This tray is the back and sides of a glass lifter's sloping control box, made 300 times a year for wet workshops. From the middle of its floor (u across, v up the slope), 3 mm end walls curved to 1,200 mm outside close it, with crowns at v ±142, and a 372 x 286 mm faceplate lies 95 mm above the floor on eight M5 standoffs at 96 mm pitch round the centre. Air units take M4 fixings at (-57, 57.5), (57, 32.5), (40, 99), (58, 99), (-35, -96), (25, -96), (-93, 117), (-3, 117), (120, -61), (120, 9), and at u -165, v 93, 69, 40, 16, -13, -37. Behind it a hollow arm, 164 mm wide inside, takes fourteen hoses round v -40; an 8 mm supply hose enters at (110, -16) in a grommet for a 12 mm hole, and a 22 mm stop button sits at (-140, -72). A whistle inside must be heard.

One laser-cut blank of 3 mm S235 with two bends gives floor and sides without a seam. The sides stand 98 mm high, so the faceplate rests on them and on the 95 mm standoffs together. At 370 mm wide, the tray leaves the faceplate a 1 mm overhang on each side.

The floor's ends are curved to lie within 1 mm of the 3 mm end walls, close enough to weld. The side walls stop at v ±124.6, where that curve meets them.

All studs are pressed into the floor, so no screw heads stand out behind and nobody needs to reach round the arm. The hose opening is 150 x 64 mm with 10 mm corners, inside the arm's 164 mm.

Water collects at the low end, so an 8 mm drain sits at v -132, close to the edge. A second 8 mm hole near the upper left corner lets the whistle's sound out.

CAD program (CadQuery, mm):

```python
"""Console tray."""

from math import sqrt
import cadquery as cq

ARM_W = 180
SHEET_T = 3
REGULATOR_W = 40
CONSOLE_W, CONSOLE_L, CONSOLE_DEEP, CONSOLE_END_R = 370, 284, 100, 1200
FACE_T = 2
SHEET_BEND_R = 3
WALL_H = CONSOLE_DEEP - FACE_T
DUCT_V, DUCT_W, DUCT_L = -40, 150, 64  # hose opening in the console's back
DRAIN_AT, SOUND_AT, DRAIN_D = (0, -132), (-150, 114), 8  # let rain and the whistle's sound out
INLET_AT, INLET_HOLE = (ARM_W / 2 + REGULATOR_W / 2, -16), 12  # for the regulator's hose
STOP_AT = (-140, -72)  # the stop button is on the console's back, by the left hand
PANEL_PITCH = 96
PANEL_SCREWS = [(i * PANEL_PITCH, j * PANEL_PITCH) for i in (-1, 0, 1) for j in (-1, 0, 1) if i or j]
BUTTON_HOLE = 22.3
ISLAND_AT, ISLAND_FEET = (0, 45), [(-57, 12.5), (57, -12.5)]
DISTRIBUTOR_AT = (70, 117)
DISTRIBUTOR_FEET = [(-30, -18), (-12, -18)]
PILOT_RAIL_AT = (-5, -114)
PILOT_RAIL_FEET = [(-30, 18), (30, 18)]
EJECTOR_AT = (-48, 117)
EJECTOR_FEET = [(-45, 0), (45, 0)]
RECEIVER_AT = (152, -26)
RECEIVER_FEET = [(-32, -35), (-32, 35)]
LOGIC_AT = [(-150, 81), (-150, 28), (-150, -25)]
LOGIC_FEET = [(-15, -12), (-15, 12)]
FLOOR_SCREWS = [(at[0] + u, at[1] + v) for at, feet in (
    (ISLAND_AT, ISLAND_FEET), (DISTRIBUTOR_AT, DISTRIBUTOR_FEET), (PILOT_RAIL_AT, PILOT_RAIL_FEET), (EJECTOR_AT, EJECTOR_FEET),
    (RECEIVER_AT, RECEIVER_FEET), *[(at, LOGIC_FEET) for at in LOGIC_AT]) for u, v in feet]
FLOOR_HOLES = [(DRAIN_AT, DRAIN_D), (SOUND_AT, DRAIN_D), (INLET_AT, INLET_HOLE), (STOP_AT, BUTTON_HOLE)]


def end_v(u, inset=0):
    """The console's curved end at u."""
    return CONSOLE_L / 2 - CONSOLE_END_R + sqrt((CONSOLE_END_R - inset) ** 2 - u * u)


TRAY_FLAT_U = CONSOLE_W / 2 - SHEET_T - SHEET_BEND_R
TRAY_SIDE_V = end_v(CONSOLE_W / 2, SHEET_T)


def barrel_outline(u, v_corner, v_crown):
    """Straight sides and curved ends."""
    return (
        cq.Workplane("XY")
        .moveTo(u, -v_corner)
        .lineTo(u, v_corner)
        .threePointArc((0, v_crown), (-u, v_corner))
        .lineTo(-u, -v_corner)
        .threePointArc((0, -v_crown), (u, -v_corner))
        .close()
    )


def bent_block(inset):
    """Block between the side walls, with the sheet's bends along its lower edges."""
    return (
        cq.Workplane("XY", origin=(0, 0, inset))
        .box(CONSOLE_W - 2 * inset, 2 * TRAY_SIDE_V, WALL_H - inset, centered=(True, True, False))
        .edges("|Y and <Z")
        .fillet(SHEET_BEND_R + SHEET_T - inset)
    )


duct = (
    cq.Workplane("XY", origin=(0, DUCT_V, 0))
    .box(DUCT_W, DUCT_L, SHEET_T, centered=(True, True, False))
    .edges("|Z")
    .fillet(10)
)

tray = (
    barrel_outline(TRAY_FLAT_U, TRAY_SIDE_V, end_v(0, SHEET_T))
    .extrude(SHEET_T)
    .union(bent_block(0).cut(bent_block(SHEET_T)))
    .cut(duct)
    .copyWorkplane(cq.Workplane("XY", origin=(0, 0, SHEET_T)))
    .pushPoints(PANEL_SCREWS)
    .hole(5)
    .pushPoints(FLOOR_SCREWS)
    .hole(4)
)
for point, d in FLOOR_HOLES:
    tray = tray.pushPoints([point]).hole(d)

result = tray
```
